When a sprinkler's head reaches the end of its sector, a fixed stop pushes a folding wire pin; this lever carries that pin and passes the movement on to a hairpin spring. It swings 28 degrees on a 3.9 mm pivot. Positions are from the pivot at mid-swing, seen from the front.

A fixed peg, 3.2 mm thick, lies 6 mm away, 20 degrees below horizontal to the right, and must limit the swing. The spring's 0.7 mm wire hooks in 10 mm away in the same direction. The wire pin, 1.4 mm thick, folds about a sideways axis 12.5 mm right, 23.5 mm below and 4.7 mm behind the front face. It is a sprung hairpin whose ends turn inward, 9 mm apart across their seats. It must click into its working position. The stop pushes with up to 5 N, at most 22 mm below that axis. Wet; 100,000 a year.

One piece of 1 mm stainless 304 does all of this, cut and bent in a progressive die. The flat part has a 4 mm pivot hole, a 3.8 mm slot round the peg, and a 1.3 mm eye for the spring. The slot's ends meet the peg after 14 degrees each way. About 1.6 mm of metal remains between slot and eye, enough for the punches.

A leg 5 mm wide leads down to two ears, bent back with a 1 mm inside radius. They are 9 mm apart outside, with 1.8 mm holes for the wire's ends. Each ear is rounded about its hole, so the pin's sprung legs rub on the rim and hold by friction when folded up. A notch in the lower rim, 2 mm wide and 1.25 mm deep, catches them in the working position.

The leg is weakest at its top, where it slants into the flat part and narrows to 3.96 mm: 5 N × 29.7 mm over a section modulus of 2.61 mm³ is 57 MPa, and annealed 304 yields at about 205 MPa.

CAD program (FreeCAD, mm):

```python
"""Trip lever."""

import math

import FreeCAD as App
import Part
from FreeCAD import Vector

PIVOT_LINE = 160
LEVER_T, LEVER_HOLE, LEVER_SWING, LEVER_EYE, LEVER_PEG = 1, 4, 28, 10, 6
EAR_AT, EAR_R, EAR_SPAN, EAR_BEND, EAR_HOLE, NOTCH = (12.5, -23.5, -4.7), 4, 9, 1, 1.8, (2, 1.6)
PEG_D = 3.2
SLOT_W = 3.8
EYE_D = 1.3


def radial(r, angle):
    return r * math.cos(math.radians(angle)), r * math.sin(math.radians(angle))


def prism(plane, length, corners):
    """An outline of corners (x, y) or (x, y, radius), drawn on the plane and extruded along its normal."""
    points = [Vector(c[0], c[1], 0) for c in corners]
    body = Part.Face(Part.makePolygon(points + points[:1])).extrude(Vector(0, 0, length))
    for u, v, r in [c for c in corners if len(c) > 2]:
        middle = Vector(u, v, length / 2)
        edge = min(body.Edges, key=lambda e: e.CenterOfMass.distanceToPoint(middle))
        body = body.makeFillet(r, [edge])
    body.Placement = plane
    return body


x, y, z = EAR_AT
LEG_LEFT, LEG_RIGHT = (x + side * (EAR_SPAN / 2 - LEVER_T - EAR_BEND) for side in (-1, 1))
LEVER_OUTLINE = [(LEG_RIGHT, y), (LEG_RIGHT, -16.5, 1.5), (12.2, -14, 3), (12.2, 0.7, 2), (1, 4.2, 3.5), (-7.5, 1.5, 3.5), (5.5, -15, 4), (LEG_LEFT, -17, 1), (LEG_LEFT, y)]


def ear_outline(root):
    """From the root round the hole at the origin; the trip pin clicks into the notch."""
    (w, depth), r = NOTCH, EAR_R
    return [(root, r), (r, r, r - 0.1), (r, -r, r - w), (w / 2, -r), (0, depth - r, 0.4), (-w / 2, -r), (root, -r)]


out, inside = EAR_SPAN / 2, EAR_SPAN / 2 - LEVER_T

# two ears for the trip pin
channel = [(out, 0, EAR_BEND + LEVER_T), (out, z - EAR_R), (inside, z - EAR_R), (inside, -LEVER_T, EAR_BEND)]
channel += [(-u, *rest) for u, *rest in channel[::-1]]
channel_end = App.Placement(Vector(x, y + EAR_R, 0), App.Rotation(Vector(1, 0, 0), 90))
ear_side = App.Placement(Vector(x - out, y, z), App.Rotation(Vector(0, 1, 0), 90))
ears = (
    prism(channel_end, 2 * EAR_R, channel)
    .common(prism(ear_side, EAR_SPAN, ear_outline(z)))
    .cut(Part.makeCylinder(EAR_HOLE / 2, EAR_SPAN, Vector(x - out, y, z), Vector(1, 0, 0)))
)

# the slot meets its peg at both ends of the swing
slot_at = radial(LEVER_PEG * math.cos(math.radians(LEVER_SWING / 2)), PIVOT_LINE - 180)
slot_length = 2 * LEVER_PEG * math.sin(math.radians(LEVER_SWING / 2)) + PEG_D

r = SLOT_W / 2
h = slot_length / 2 - r
slot_outline = Part.Wire([
    Part.LineSegment(Vector(-h, -r, 0), Vector(h, -r, 0)).toShape(),
    Part.Arc(Vector(h, -r, 0), Vector(h + r, 0, 0), Vector(h, r, 0)).toShape(),
    Part.LineSegment(Vector(h, r, 0), Vector(-h, r, 0)).toShape(),
    Part.Arc(Vector(-h, r, 0), Vector(-h - r, 0, 0), Vector(-h, -r, 0)).toShape(),
])
slot = Part.Face(slot_outline).extrude(Vector(0, 0, -LEVER_T))
slot.Placement = App.Placement(Vector(*slot_at, 0), App.Rotation(Vector(0, 0, 1), PIVOT_LINE - 90))

lever = (
    prism(App.Placement(), -LEVER_T, LEVER_OUTLINE)
    .cut(Part.makeCylinder(LEVER_HOLE / 2, LEVER_T, Vector(0, 0, -LEVER_T)))
    .cut(Part.makeCylinder(EYE_D / 2, LEVER_T, Vector(*radial(LEVER_EYE, PIVOT_LINE - 180), -LEVER_T)))
    .cut(slot)
)

result = ears.fuse(lever).removeSplitter()
Part.show(result)
```
